We need the sliding spool of a small five-port air valve. All positions are distances from the middle of its bore, the same on both sides.

- The bore is 5 mm at 1.7 to 3.55, 6.95 to 8.8 and 12.2 to 15.55 mm. Between these lie wider chambers: port 1 in the middle, 2 and 4 at 5.25, 3 and 5 at 10.5.
- Travel is 1.25 mm each way. One end joins 1-2 and 4-5, the other 1-4 and 2-3. Midway all ports are shut.
- Rubber rings do the sealing: 2.1 mm bore, 5.12 mm outside, 0.8 mm wide, with a narrow crest.
- A piston presses onto each end by a 2.45 mm socket, 1.6 mm deep, its mouth 17.25 mm from the spool's middle. It pushes with up to 50.3 mm² x 0.8 N/mm² = 40 N.
- One valve in six has a spring instead of the front piston, 2.8 mm inside and 3.4 mm outside. It needs a seat at 14.65 mm.
- Air is filtered to 40 microns. Unpowered, ring friction alone holds most spools on a moving machine.
- 120,000 a year.

Ring positions decide how this valve works. I put six rings at 1.75, 8.75 and 13.85 mm either side of the middle. At mid-stroke the middle of every crest lies on the 5 mm bore, so all ports are shut. A shift of 1.25 mm takes one ring at 1.75 and one at 8.75 into chambers, which opens the two paths wanted. The outer rings never leave their bore.

Each ring sits in a land 4 mm across, 0.5 mm clear of the bore, so 40 micron dirt can't jam metal on metal. The grooves go down to 2.3 mm, which stretches the rings slightly and holds them deep against the air.

Between lands the stem is 2.5 mm, leaving room for flow. Its ends press into the pistons, and the spring slips over it onto the outer land. At the groove roots 40 N gives 40 / 4.15 = 10 MPa, little for aluminium 6061.

The spool weighs about 218 mm³ x 2.7 mg = 0.6 g. Two plastic pistons and the rings add about 0.4 g, so the friction has 1 g to hold. Even at ten times gravity that is only 0.1 N, so shaking barely loads the friction. It is turned in one chucking, which keeps the lands concentric.

The part in CadQuery (millimetres):

```python
"""Spool."""

import cadquery as cq

BORE = 5
STROKE = 2.5
SHOULDER = 16
RINGS = (-13.85, -8.75, -1.75, 1.75, 8.75, 13.85)  # in mid-stroke all six lie on the 5 mm bore
RING_W = 0.8
RING_ROOT = 2.3
LAND_D, NECK_D, FLANK = 4, 2.5, 0.4
LAND_W = RING_W + 2 * FLANK
PISTON_SOCKET = (2.45, 1.6)
PISTON_AT = SHOULDER + STROKE / 2
SPOOL_END = PISTON_AT + PISTON_SOCKET[1]


spool = (
    cq.Workplane("XY")
    .circle(NECK_D / 2)
    .extrude(SPOOL_END, both=True)
    .edges("%CIRCLE")
    .chamfer(0.2)
)
for z in RINGS:
    plane = cq.Workplane("XY", origin=(0, 0, z))
    land = plane.circle(LAND_D / 2).extrude(LAND_W / 2, both=True)
    groove = (
        cq.Workplane("XY", origin=(0, 0, z - RING_W / 2))
        .circle(BORE / 2)
        .circle(RING_ROOT / 2)
        .extrude(RING_W)
    )
    spool = spool.union(land).cut(groove)

result = spool
```
